- Ends the upward stroke of a lift inside its air cylinder, short of the cylinder's full travel.
- Datum: the inner face of the upper end cap, on the bore's axis. The piston's face must stop 26 mm from it.
- The bore is 16 mm. The cap has a round pocket 10 mm across and 5 mm deep, and a 4 mm air passage opens in its floor.
- Air must pass both ways while the piston moves, and must reach its face when it rests on the stop.
- The piston presses with 120 N at 6 bar and arrives at 100 mm/s with about half a kilogram.
- The part must stay in place without screws, and must not scratch the bore or shed particles.
- 30 a year.

The stop sits in the air's way, so it has to be a tube. I turn a sleeve 26 mm long and 15 mm across, with a 7 mm bore right through, wider than the 4 mm passage behind it. It clears the cylinder's wall by 0.5 mm all round.

Its end face has 138 mm², so 120 N gives under 1 MPa. Strength doesn't matter here; the contact does. Acetal takes the piston's knock more gently than metal, can't score aluminium and holds its size.

A spigot 10.09 mm across enters the cap's 10 mm pocket with 0.09 mm of press. It is 4.5 mm long, so it never touches the pocket's floor and the shoulder sets the stop's position. A 0.5 mm chamfer starts it straight. Turned from bar and parted off, it needs no tooling.

CAD program (CadQuery, mm):

```python
"""Y bumper top, drawn upside down: the cap's inner face is z = 0, and +z runs down the bore to the piston."""

import cadquery as cq

BORE_D = 16
BUMPER_SPIGOT = (10, 5)
Y_SLEEVES = (11, 26)  # lengths of the lower and the upper stop, which take the place of the cylinder's own bumpers; this is the upper one
SLEEVE_FIT, SLEEVE_BORE, SLEEVE_CHAMFER = 0.09, 7, 0.5

length = Y_SLEEVES[1]

spigot, spigot_l = BUMPER_SPIGOT
sleeve = (
    cq.Workplane("XY")
    .circle((spigot + SLEEVE_FIT) / 2)
    .extrude(-(spigot_l - SLEEVE_CHAMFER))
    .faces("<Z")
    .edges()
    .chamfer(SLEEVE_CHAMFER)
    .union(cq.Workplane("XY").circle((BORE_D - 1) / 2).extrude(length))
    .faces(">Z")
    .workplane()
    .hole(SLEEVE_BORE)
)

result = sleeve
```
